This is the tube round the drum of a hand-cranked table grater. It carries the hopper and is held by the stand. Positions run forward from the rear face of the stand's flange, on the drum's axis.

- Stand flange: 76 mm across, from 0 to 2 mm. A loose 0.6 mm disc, 75.9 mm across, lies on its front and must be clamped too.
- The stand's neck leaves the flange's back lower than 30 mm below the axis.
- A key 8 mm wide under the flange ends flush with its front and takes the torque.
- The drum's teeth sweep a 36.1 mm radius; bearing play adds 0.2 mm. The drum's mouth, at 91 mm, must stay free to grasp.
- Hopper: centred at 43.2 mm on top, 64.4 x 44.4 mm inside, welded on. A pusher 62.3 x 42.3 mm enters the opening below it.
- Load: 140 N sideways from the hopper, 5 N m in all.
- Touches food; wiped clean.
- 50,000 a year.

The tube has to clear the teeth closely, hold two discs at its rear and take welds on top. I roll it from 0.8 mm DC01 steel, which crimps and welds well, and powder coat it after welding.

The outside is 76 mm and the inside 74.4 mm, so the teeth pass with 0.9 mm to spare after bearing play, and 0.8 mm at the six weld spots. The rear band opens to 76 mm inside and steps down in front of the loose disc. A lip crimped 1.4 mm in behind the flange traps both. The lip is cut away below 30 mm for the neck, and an 8 mm slot closes on the key, so torque doesn't rely on the crimp's friction.

The 64 x 44 mm window is blanked in the flat with 2 mm corners. The butt seam runs underneath, away from it. The mouth is hemmed outward into a 3.5 mm band, so no raw edge meets the hand and the bore stays clear. At 84 mm long, the tube leaves the drum's mouth standing out.

CAD program (FreeCAD, mm):

```python
"""Barrel. x runs forward on the drum's axis from the tube's rear end, 0.8 mm behind the rear face of the stand's flange."""

import FreeCAD as App
import Part
from FreeCAD import Vector
from math import radians, sin, tan

SHEET = 0.8
BARREL_R, BARREL_L, BAND_W = 38, 84, 3.5
LIP_R, NOTCH_TOP = 36.6, -30  # the crimped lip, and its notch round the stand's neck
HOPPER_X = 44
TAB_SLOPE = 42
WELD_PITCH, WELD_D, WELD_H = 15, 2.4, 0.3
WELDS = [
    App.Placement(Vector(0, 0, 0), App.Rotation(Vector(1, 0, 0), side * TAB_SLOPE))
    * App.Placement(Vector(HOPPER_X + k * WELD_PITCH, 0, BARREL_R), App.Rotation())
    for side in (1, -1)
    for k in (-1, 0, 1)
]
WINDOW_L, WINDOW_W, WINDOW_R = 64, 44, 2
FLANGE_T, WALL_T, STEP_L = 2.8, 0.6, 1.2  # the rear band covers the stand's flange and the rear wall, then steps down
STEP_X = FLANGE_T + WALL_T
DRAFT = 1
SLOPE = tan(radians(DRAFT))
BACK = -22
KEY_W = 8


def rounded(*points):
    """A polygon; a third number rounds that corner."""
    corners = [Vector(p[0], p[1], 0) for p in points]
    bends = []
    for i, p in enumerate(points):
        corner = corners[i]
        if len(p) == 2:
            bends.append([corner])
            continue
        r = p[2]
        back = (corners[i - 1] - corner).normalize()
        ahead = (corners[(i + 1) % len(corners)] - corner).normalize()
        half = back.getAngle(ahead) / 2
        middle = corner + (back + ahead).normalize() * (r / sin(half) - r)
        bends.append([corner + back * (r / tan(half)), middle, corner + ahead * (r / tan(half))])
    edges = []
    for i, bend in enumerate(bends):
        edges.append(Part.LineSegment(bends[i - 1][-1], bend[0]).toShape())
        if len(bend) == 3:
            edges.append(Part.Arc(*bend).toShape())
    return Part.Face(Part.Wire(edges))


def turned(*points):
    """The solid that a profile of (x, radius) sweeps about the x axis."""
    axis = Vector(1, 0, 0)
    # the seam lies underneath, where the key cuts the rear band
    return rounded(*points).revolve(Vector(0, 0, 0), axis, 360).rotated(Vector(0, 0, 0), axis, -90)


def key_plan():
    """The key under the flange that takes the cutting torque from the barrel, in plan."""
    tip, root = KEY_W / 2, KEY_W / 2 + 2 * SLOPE * (FLANGE_T - BACK)
    return [(BACK, -root), (FLANGE_T, -tip, 0.4), (FLANGE_T, tip, 0.4), (BACK, root)]


def barrel_step(out):
    """The tube's inside, or with out = SHEET its outside, from the rear band down to the barrel."""
    x = STEP_X + out / 4
    return [(x, BARREL_R + out, 1.4 + out), (x + STEP_L, BARREL_R - SHEET + out, 2.2 - out)]


# Butt welded underneath. The rear lip is crimped behind the flange, the mouth is hemmed outward
band = BARREL_R + SHEET
rear = [(0, band, 2 * SHEET - 0.3), (0, LIP_R), (SHEET, LIP_R), (SHEET, BARREL_R)]
hem = [(BARREL_L, BARREL_R - SHEET, 0.75), (BARREL_L, band, 0.75),
       (BARREL_L - BAND_W, band), (BARREL_L - BAND_W, BARREL_R)]
tube = turned(*rear, *barrel_step(0), *hem, *barrel_step(SHEET)[::-1])

window = rounded(*[
    (HOPPER_X + u * WINDOW_L / 2, v * WINDOW_W / 2, WINDOW_R)
    for u, v in ((-1, -1), (1, -1), (1, 1), (-1, 1))
]).extrude(Vector(0, 0, 2 * BARREL_R))
key = rounded(*key_plan()).extrude(Vector(0, 0, -2 * BARREL_R))
notch = (
    rounded((SHEET - 20, NOTCH_TOP - 20), (SHEET, NOTCH_TOP - 20), (SHEET, NOTCH_TOP, SHEET), (SHEET - 20, NOTCH_TOP))
    .rotated(Vector(0, 0, 0), Vector(1, 0, 0), 90)
    .translated(Vector(0, -BARREL_R, 0))
    .extrude(Vector(0, 2 * BARREL_R, 0))
)
barrel = tube.cut(window).cut(key).cut(notch)

# the hopper's dimples sink in as they are welded, and draw its tabs down
dimple = Part.makeCone(WELD_D / 2, WELD_D / 2 + 2 * WELD_H, 2 * WELD_H, Vector(0, 0, -WELD_H))
bump = Part.makeCone(WELD_D, WELD_D + WELD_H, 2 * WELD_H / 3, Vector(0, 0, -SHEET - WELD_H / 3))
for weld in WELDS:
    barrel = barrel.cut(dimple.transformed(weld.toMatrix())).fuse(bump.transformed(weld.toMatrix()))

result = barrel
Part.show(result)
```
